Carry the elbow on the shoulder. Datum: shoulder axis in its reducer's output face; x forward, y outboard, z up the arm (mm).

- Shoulder output, 290 across: nine M16 on radius 90, fifteen M12 on 130, in three groups.
- Elbow output, 250 across, z 1,150, y 150: six M16 on radius 84, eighteen M10 on 110.
- Balancer eye at x −222, y 110: 104 across, on a 40 mm pin, 47 wide with spacers; pulls up to 26 kN, from 97° below to 81° above rearward.
- Turret buffers (radius 220, y −17, 50° above and 110° below forward) stop it 61° back, 78° forward.
- Elbow housing's 32 mm stop pins: radius 200 at 6°, 180 at 135° to the forearm, y 85–107; travel 92° up, 88° down.
- Cable plates: M6 at y 272, x/z 72/356, −36/256, 74/626, −34/836.
- Cap over the balancer's pin, 114 across: twelve M6 on radius 49, y 255.
- Each reducer takes grease through the arm, by a port with an M10 x 1 plug.

Peak torque: shoulder 11,000 N m, elbow 7,840. Keep it light. 300 a year, dusty hall.

Two reducer seats, a fork, stops and cable bosses on one link suit a casting, and 300 a year suits sand. Ductile iron takes the shocks at the stops.

The shank is a closed box with 12 mm walls. It steps 150 mm outboard and thins from about 228 mm deep near the root to under 100 at the head. Near the head, 7,840 N m on a box of 269 x 118 mm gives about 14 MPa, before bevels and windows.

The screws clamp webs 32 mm thick at the root and 50 at the head. Three windows in the root let the wrench in and carry the core.

The balancer's eye swings in a fork cast 56 mm wide. Only two small bosses inside it are milled, to 47.2 mm, so the 47 mm stack has 0.2 mm of play. The pin's bore is open outboard, so the pin can be drawn. Draw it only with the arm upright and propped, and with jacking screws in the balancer's closed end holding its springs: they pull 12 kN even there.

A lug at the root meets both turret buffers, and a rib below the head meets the elbow's pins.

The part in CadQuery (millimetres):

```python
"""Lower arm. X and Z are the brief's x and z; outboard is -Y, and the shoulder reducer's output face lies at Y -90."""

import math
import cadquery as cq

ARM_LENGTH = 1150
STOCK, DRAFT, LEAD_IN = 3, 2, 0.8  # machining stock, degrees of draft, chamfer of a seat
FACED = -(STOCK + 1)
RING_FIT = 0.012
PLAY = 0.06
PITCH = {3: 0.5, 4: 0.7, 5: 0.8, 6: 1, 8: 1.25, 10: 1.5, 12: 1.75, 16: 2, 20: 2.5}
CLEAR = {3: 3.4, 4: 4.5, 5: 5.5, 6: 6.6, 8: 9, 10: 11, 12: 13.5, 16: 17.5, 20: 22}
HEAD = {3: (5.5, 2.5), 4: (7, 3), 5: (8.5, 4), 6: (10, 5), 8: (13, 6), 10: (16, 8), 12: (18, 10), 16: (24, 14), 20: (30, 17)}  # ISO 4762: head, socket
SHOULDER_CARRIER, ELBOW_CARRIER = 290, 250
ROOT_Y, HEAD_Y, ARM_FACE, ARM_PARTING = -90, -240, -340, -270  # the lower arm's two seats, its outer face and widest line
BALANCER_Y = -200
CRANK = 222
PIVOT_BEARING = (40, 80, 23)
EYE_SPACER_T, FORK_PLAY, FORK_SLOT = 12, 0.2, 56  # the lower arm's fork: play between its milled bosses, and its width as cast
PIN_CAP_Y, PIN_FLOOR_Y = -345, -151
CABLE_Y = -400
CLAMP_HEIGHT = 35
SHEET_T = 3


def up(z, x=0, y=0):
    return cq.Plane((x, y, z), (1, 0, 0), (0, 0, 1))


def near(y, x=0, z=0):
    return cq.Plane((x, y, z), (1, 0, 0), (0, -1, 0))


def far(y, x=0, z=0):
    return cq.Plane((x, y, z), (1, 0, 0), (0, 1, 0))


def shifted(plane, x=0, y=0, z=0):
    """The plane moved along its own axes."""
    return cq.Plane(plane.toWorldCoords((x, y, z)), plane.xDir, plane.zDir)


def spun(plane, angle):
    """The plane turned about its own normal."""
    return plane.rotated((0, 0, angle))


def polar(radius, angle):
    return radius * math.cos(math.radians(angle)), radius * math.sin(math.radians(angle))


def ring(pcd, count, start=0):
    return [polar(pcd / 2, start + 360 * k / count) for k in range(count)]


def groups(radius, angles, start=0):
    """Three like groups of holes, one on each post of a reducer's carrier."""
    return [polar(radius, start + 120 * k + a) for k in range(3) for a in angles]


def outline(corners, plane="XY"):
    """A closed wire through corners (x, y); a third number rounds that corner, or chamfers it if negative."""
    if sum(a[0] * b[1] - a[1] * b[0] for a, b in zip(corners, [*corners[1:], corners[0]])) < 0:
        corners = corners[::-1]
    points, turns = [cq.Vector(c[0], c[1]) for c in corners], []
    for k, (corner, p) in enumerate(zip(corners, points)):
        size = corner[2] if len(corner) > 2 else 0
        a, b = (points[k - 1] - p).normalized(), (points[(k + 1) % len(points)] - p).normalized()
        half = a.getAngle(b) / 2
        back = size / math.tan(half) if size > 0 else -size
        crown = [p + (a + b).normalized() * (size / math.sin(half) - size)] if size > 0 else []
        turns.append([p + a * back, *crown, p + b * back] if size else [p])
    here = turns[0][0]
    path = cq.Workplane(plane).moveTo(here.x, here.y)
    for points in turns:
        if (points[0] - here).Length > 1e-6:
            path = path.lineTo(points[0].x, points[0].y)
        if len(points) == 3:
            path = path.threePointArc(points[1], points[2])
        elif len(points) == 2:
            path = path.lineTo(points[1].x, points[1].y)
        here = points[-1]
    return path.close()


def oblong(x0, x1, y0, y1, radius=0):
    return [(x0, y0, radius), (x1, y0, radius), (x1, y1, radius), (x0, y1, radius)]


def flipped(corners):
    """A side view's corners, for a plane that faces the far side."""
    return [(x, -z, *rest) for x, z, *rest in corners]


def turn(profile, plane):
    """Revolves a profile of (radius, height) about the plane's normal."""
    return outline(profile, cq.Plane(plane.origin, plane.xDir, plane.yDir * -1)).revolve(360, (0, 0, 0), (0, 1, 0))


def drafted(corners, plane, height, edge=0):
    """A cast pad that rises from the plane with draft; edge rounds its top."""
    block = outline(corners).extrude(height, taper=DRAFT)
    if edge:
        block = block.faces(">Z").edges().fillet(edge)
    return cq.Workplane(obj=block.val().moved(plane.location))


def boss(d, plane, depth, edge=3):
    """A round cast boss, d across at the plane, that widens down into the casting."""
    return turn([(0, 0), (d / 2, 0, edge), (d / 2 + depth * math.tan(math.radians(DRAFT)), -depth), (0, -depth)], plane)


def blended(body, feature, radius):
    """The body with the feature joined to it, and a fillet on the edges where they meet."""
    joined = body.union(feature)
    seams = cq.Compound.makeCompound(joined.edges().vals()).cut(*body.edges().vals(), *feature.edges().vals())
    return joined.newObject(seams.Edges()).fillet(radius)


def seat(plane, d, height):
    return cq.Workplane(plane).circle(d / 2).extrude(height)


def bore(plane, d, depth):
    """A fitting bore below the plane."""
    r = d / 2
    return turn([(0, -depth), (r, -depth), (r, -LEAD_IN), (r + LEAD_IN, 0), (0, 0)], plane)


def holes(plane, spots, d, depth, thread=0, pitch=0, spot=None):
    r, drill = d / 2, (d - pitch) / 2
    mouth = [(r, 0), (spot[0] / 2, 0), (spot[0] / 2, spot[1]), (0, spot[1])] if spot else [(r, 0), (0, 0)]
    floor = [(drill, -depth), (drill, -thread), (r, -thread)] if 0 < thread < depth else [(r, -depth)]
    return [turn([(0, -depth), *floor, *mouth], shifted(plane, *at)) for at in spots]


def tapped(plane, spots, size, thread):
    return holes(plane, spots, size, thread + 3 * PITCH[size], thread, PITCH[size])


def cleared(plane, spots, size, depth, spot):
    """Clearance holes for screws whose heads bear on the plane."""
    return holes(plane, spots, CLEAR[size], depth, spot=(math.ceil(HEAD[size][0]) + 2, spot))


def grease_port(plane, spots, depth, spot):
    return holes(plane, spots, 10, depth, 11, 1, (18, spot))  # M10 x 1


SHANK = [(30, -128, 180, -108), (130, -112, 188, -108), (240, -93, 189, -112), (380, -101, 178, -128), (600, -116, 158, -162), (820, -131, 137, -198),
         (960, -134, 135, -222), (1100, -126, 126, -243)]
SHANK_WALL, SHANK_BEVEL = 12, (50, 40)
ROOT = [(0, -4 - STOCK), (156, -4 - STOCK), (158, 8, 4), (186, 12, 14), (193, 180), (191, 226, 24), (174, 252, 8), (0, 252)]  # from the reducer's seat outward
ROOT_ROOM = [(0, 34), (171, 34, 16), (178, 180), (174, 234, 18), (0, 234)]
WINDOWS = [(-55, 49), (86, 156), (202, 280)]
HEAD_DISC = [(0, -4 - STOCK), (134, -4 - STOCK), (135, 4, 3), (149, 6, 6), (151, 30), (147, 99.5, 9), (128, 99.5, 5), (124, 52, 4), (0, 52)]
HEAD_HUB = [(0, 45), (46, 45), (42, 84, 16), (0, 88)]
HEAD_BLEND = [(-76, 900, 12), (76, 900, 12), (88, 1016, 160), (143, 1108, 12), (-143, 1108, 12), (-88, 1016, 160)]
ROOT_BLEND = [(-84, 310, 20), (-97, 186, 110), (-172, 96, 20), (-20, 96, 20), (-20, 310, 20)]
LUG = [(-120, 128, 10), (-178, 92, 40), (-292, 70, 66), (-292, -48, 66), (-130, -138, 10)]
ROOT_STOP = [(*polar(178, -6), 5), (*polar(246, -9), 8), (*polar(250, -21.5), 100), (*polar(246, -34), 8), (*polar(178, -40), 5)]
ELBOW_RIB = [(11, -170, 4), (11, -218, 4), (-64, -208, 150), (*polar(200, -128), 4), (*polar(169, -128), 4), (*polar(179, -107), 160)]
ARM_BOSSES = [(96, 958), (-78, 469)]
CORE_WINDOWS = [oblong(-18, 62, 446, 564, 32), oblong(-25, 25, 887, 937, 24)]
INNER_WINDOWS = [oblong(-22, 48, 345, 415, 34), oblong(-22, 48, 700, 770, 34)]
ROOT_SCREWS = {16: groups(90, (-22, 0, 22)), 12: groups(130, (-24, -12, 0, 12, 24))}
HEAD_SCREWS = {16: groups(84, (-10, 10), 30), 10: groups(110, (-27.5, -16.5, -5.5, 5.5, 16.5, 27.5), 30)}
ROOT_WEB, HEAD_WEB = near(ROOT_Y - 32), near(HEAD_Y - 50, 0, ARM_LENGTH)
PIN_CAP, PIN_CAP_SCREWS = near(PIN_CAP_Y, -CRANK), ring(98, 12, 15)
CABLE_PLATES = near(CABLE_Y + CLAMP_HEIGHT + SHEET_T)
LOWER_PLATE_SCREWS, UPPER_PLATE_SCREWS = [(72, 356), (-36, 256)], [(74, 626), (-34, 836)]
PIN_VENT, HEAD_PORT, ROOT_PORT = [(-CRANK, 0)], [(0, ARM_LENGTH)], 42
FORK_GAP = PIVOT_BEARING[2] + 2 * EYE_SPACER_T + FORK_PLAY
FORK_FACES = [shifted(side(BALANCER_Y, -CRANK), z=-FORK_GAP / 2) for side in (near, far)]
ARM_CUTS = [
    seat(far(ROOT_Y + 4), 330, 60), bore(far(ROOT_Y + 4), SHOULDER_CARRIER + PLAY, 4),
    seat(far(HEAD_Y + 4, 0, ARM_LENGTH), 336, 40), bore(far(HEAD_Y + 4, 0, ARM_LENGTH), ELBOW_CARRIER + PLAY, 4),
    *[hole for size, spots in ROOT_SCREWS.items() for hole in cleared(ROOT_WEB, spots, size, 32, spot=4)],
    *[hole for size, spots in HEAD_SCREWS.items() for hole in cleared(HEAD_WEB, spots, size, 50, spot=4)],
    seat(PIN_CAP, 130, 8), bore(near(-271, -CRANK), PIVOT_BEARING[0] - RING_FIT, 271 + PIN_FLOOR_Y), *tapped(PIN_CAP, PIN_CAP_SCREWS, 6, 22),
    *holes(CABLE_PLATES, LOWER_PLATE_SCREWS + UPPER_PLATE_SCREWS, 6, 44, 14, PITCH[6]),
    *holes(far(-108), flipped(LOWER_PLATE_SCREWS), 6.6, 36), *holes(far(-162), flipped(UPPER_PLATE_SCREWS), 6.6, 58),  # for the screws that hold it on the mill
    *holes(far(-128), PIN_VENT, 6.6, 50),  # lets the air out under the crank pin
    *grease_port(near(HEAD_Y - 85), HEAD_PORT, 56, spot=5), *grease_port(ROOT_WEB, [polar(95, -ROOT_PORT)], 32, spot=4),
    # leads the grease from that port to the reducer's bore
    cq.Workplane(spun(far(ROOT_Y, *polar(50, -ROOT_PORT)), ROOT_PORT)).slot2D(102, 12).extrude(4, both=True),
    *[seat(face, 60, 6) for face in FORK_FACES]]  # faced through the crank pin's bore


def shank_section(z, x0, x1, inner, wall=0):
    """A box with two broad bevels on its outer side, widest at the parting."""
    x0, x1, inner, outer = x0 + wall, x1 - wall, inner - wall, ARM_FACE + wall
    wide, deep = (size - wall / 2 for size in SHANK_BEVEL)
    lean = (inner - ARM_PARTING) * math.tan(math.radians(DRAFT))
    return outline([(x0, ARM_PARTING), (x0 + 1, outer + deep, 22), (x0 + wide, outer, 30), (x1 - wide, outer, 30), (x1 - 1, outer + deep, 22),
                    (x1, ARM_PARTING), (x1 - lean, inner, 22 - wall), (x0 + lean, inner, 22 - wall)], up(z)).val()


def root_window(start, end):
    """A window between two spokes of the root."""
    middle = (start + end) / 2
    return (
        cq.Sketch()
        .segment(polar(60, start), polar(166, start))
        .arc(polar(166, start), polar(166, middle), polar(166, end))
        .segment(polar(166, end), polar(60, end))
        .arc(polar(60, end), polar(60, middle), polar(60, start))
        .assemble()
        .vertices()
        .fillet(14)
    )


def lower_arm_skin():
    head = near(HEAD_Y, 0, ARM_LENGTH)
    arm = (
        cq.Workplane(obj=cq.Solid.makeLoft([shank_section(*row) for row in SHANK]))
        .union(drafted(HEAD_BLEND, near(-284), 55, 9))
        .union(drafted(ROOT_BLEND, near(ARM_PARTING), 42, 14))
        .union(drafted(flipped(ROOT_BLEND), far(ARM_PARTING), 150, 10))
        .cut(turn([(0, 52), (126, 52), (130, 110), (0, 110)], head))
        .union(turn(ROOT, near(ROOT_Y)))
        .union(boss(88, near(ARM_FACE - 5), 5, 2))
        .union(turn(HEAD_DISC, head))
    )
    arm = blended(arm, turn(HEAD_HUB, head), 6)
    for angle in (90, 210, 330):  # raised fields between the screw groups
        field = drafted([(25, -14, 6), (126, -48, 6), (138, 0, 60), (126, 48, 6), (25, 14, 6)], spun(shifted(HEAD_WEB, z=-4), angle), 22, 4)
        arm = blended(arm, field, 3)
        arm = arm.cut(drafted([(56, -18, 8), (108, -36, 8), (116, 0, 60), (108, 36, 8), (56, 18, 8)], spun(shifted(HEAD_WEB, z=-58), angle), 37, 6))
    arm = arm.cut(turn([(0, -8), (46, -8), (44, 29, 8), (0, 29)], head))  # grease room behind the hub
    # the balancer's lug
    arm = blended(arm, drafted(LUG, near(ARM_PARTING), 68, 7), 6)
    arm = arm.union(drafted(flipped(LUG), far(ARM_PARTING), 142, 4))
    arm = arm.cut(turn([(0, -10), (80, -10, 4), (88, 2), (0, 2)], PIN_CAP))  # the dish round the pin's cap
    arm = arm.union(boss(120, shifted(PIN_CAP, z=STOCK), 15, FACED))
    arm = arm.union(drafted(flipped(oblong(-264, -150, 50, 92, 4)), far(ARM_PARTING), 24))  # lug for the zero mark
    # stop lugs of the shoulder and the elbow
    arm = arm.union(drafted(flipped(ROOT_STOP), far(-140), 42))
    arm = arm.union(drafted([(x, -z, 5) for x, z in (polar(204, -10), polar(242, -10), polar(246, -21.5), polar(242, -33), polar(204, -33))], far(-110), 54))
    arm = arm.union(drafted(flipped(ELBOW_RIB), far(-232, 0, ARM_LENGTH), 48))
    for at in LOWER_PLATE_SCREWS + UPPER_PLATE_SCREWS:
        arm = blended(arm, boss(22, shifted(CABLE_PLATES, *at), 29, 1), 4)
    for at in ARM_BOSSES:
        arm = blended(arm, boss(52, near(ARM_FACE - 3, *at), 44, 5), 3)
    return arm.cut(turn([(0, -74), (38, -74, 5), (41, 10), (0, 10)], PIN_CAP))


def lower_arm_core():
    """The hollow of shank and root, with its prints through the windows."""
    core = (
        cq.Workplane(obj=cq.Solid.makeLoft([shank_section(*row, SHANK_WALL) for row in [*SHANK[1:-1], (1045, -130, 130, -235)]]))
        .cut(cq.Workplane(near(-200, 0, ARM_LENGTH)).circle(280 / 2).extrude(160))
        .union(turn(ROOT_ROOM, near(ROOT_Y)))
    )
    for at in ARM_BOSSES:  # hollow from inside
        core = core.union(boss(24, near(ARM_FACE - 3 + SHANK_WALL, *at), 56, 6))
    for start, end in WINDOWS:
        core = core.union(cq.Workplane(near(ARM_FACE + 36)).placeSketch(root_window(start, end)).extrude(76, taper=DRAFT))
    for window in CORE_WINDOWS:
        core = core.union(drafted(window, near(ARM_FACE + 20), 60))
    for window in INNER_WINDOWS:
        core = core.union(drafted(flipped(window), far(-220), 110))
    return core


def lug_core():
    """The slot in which the balancer's eye swings, with a boss for each spacer."""
    core = outline([(-310, -150), (-120, -150), (-169, -96, 4), (-140, -80), (-140, 80), (-169, 96, 4), (-120, 150), (-310, 150)],
                   near(BALANCER_Y + FORK_SLOT / 2)).extrude(FORK_SLOT)
    for face in FORK_FACES:
        core = core.cut(turn([(0, STOCK), (26, STOCK), (28, -6), (0, -6)], face))
    return core


casting = lower_arm_skin().cut(lower_arm_core()).cut(lug_core())
arm = casting.val().cut(*[solid for cut in ARM_CUTS for solid in cut.solids().vals()]).clean()

result = cq.Workplane(obj=arm)
```
